At the end of an air cylinder's rod sits the piece you are to design. It pushes a cylindrical workpiece, 30 across, 20 high and up to 0.12 kg, off the front edge of an aluminium deck.

Datum: deck's top (z), its front edge (y, positive rearwards), its middle (x).

- The rod has an M4 thread 12 long. Its axis is at z 8 and its tip at y 52 when retracted; the stroke is 50. The cylinder's nose begins at y 68.
- The workpiece waits at y 21, against two 3 mm pins at x ±9, y 34.8, which stand 2.6 high and stay there during the stroke.
- Guide bars, 10 high, stand 35 apart. The rod can turn freely, so the deck and the bars must keep the pusher upright.

It must leave the workpiece wholly off the deck and centred. It runs dry at up to 47 N. 150 a year.

Sliding dry between bars suggests acetal, milled from stock and tapped M4 for the rod.

The body is 33.4 wide, which leaves 0.8 mm a side between the bars. It is 12 high and rides 0.3 mm above the deck, which puts the thread 7.7 mm above its underside. The deck stops it from turning: a lower edge touches down after about 1°, where the bars alone would let it turn about 7°.

Retracted, it fills y 48 to 61. The rod's thread gets 9 mm of grip, with room behind for a thin lock nut. The front has a hollow of 16 mm radius, 2 mm deep, which centres the 15 mm radius workpiece. The hollow's floor moves from y 50 to y 0, so the workpiece's rear ends exactly at the deck's edge.

The pins stand in the way, so two grooves run along the underside, 5 wide and 2.8 deep. They pass over the pins with 0.5 mm to spare in height and 1 mm at each side, more than the pusher's own side play.

The model, in CadQuery:

```python
"""Pusher. The origin is the middle of its front, on its underside; retracted, that is y 48 and z 0.3 from the deck's datum."""

import cadquery as cq

SIDES = (-1, 1)
STANDING = (True, False, False)
STOP_PIN_X = 9  # two pins stand behind the waiting workpiece
MOUNT_H = 16
ROD_D = 4
AXIS_H = MOUNT_H / 2
PUSHER_W = 33.4
PUSHER_L = 13
PUSHER_H = 12
PUSHER_GAP = 0.3
CRADLE_R = 16
CRADLE_DEPTH = 2
PUSHER_GROOVE = (5, 2.8)

cradle = cq.Workplane("XY").center(0, CRADLE_DEPTH - CRADLE_R).circle(CRADLE_R).extrude(PUSHER_H)
bore = cq.Workplane("XZ", origin=(0, 0, AXIS_H - PUSHER_GAP)).circle(ROD_D / 2).extrude(-PUSHER_L)
grooves = (
    cq.Workplane("XY")
    .pushPoints([(side * STOP_PIN_X, 0) for side in SIDES])
    .box(PUSHER_GROOVE[0], PUSHER_L, PUSHER_GROOVE[1], centered=STANDING)
)

pusher = (
    cq.Workplane("XY")
    .box(PUSHER_W, PUSHER_L, PUSHER_H, centered=STANDING)
    .edges("|Z")
    .fillet(1)
    .cut(cradle)
    .cut(bore)
    .cut(grooves)
)

result = pusher
```
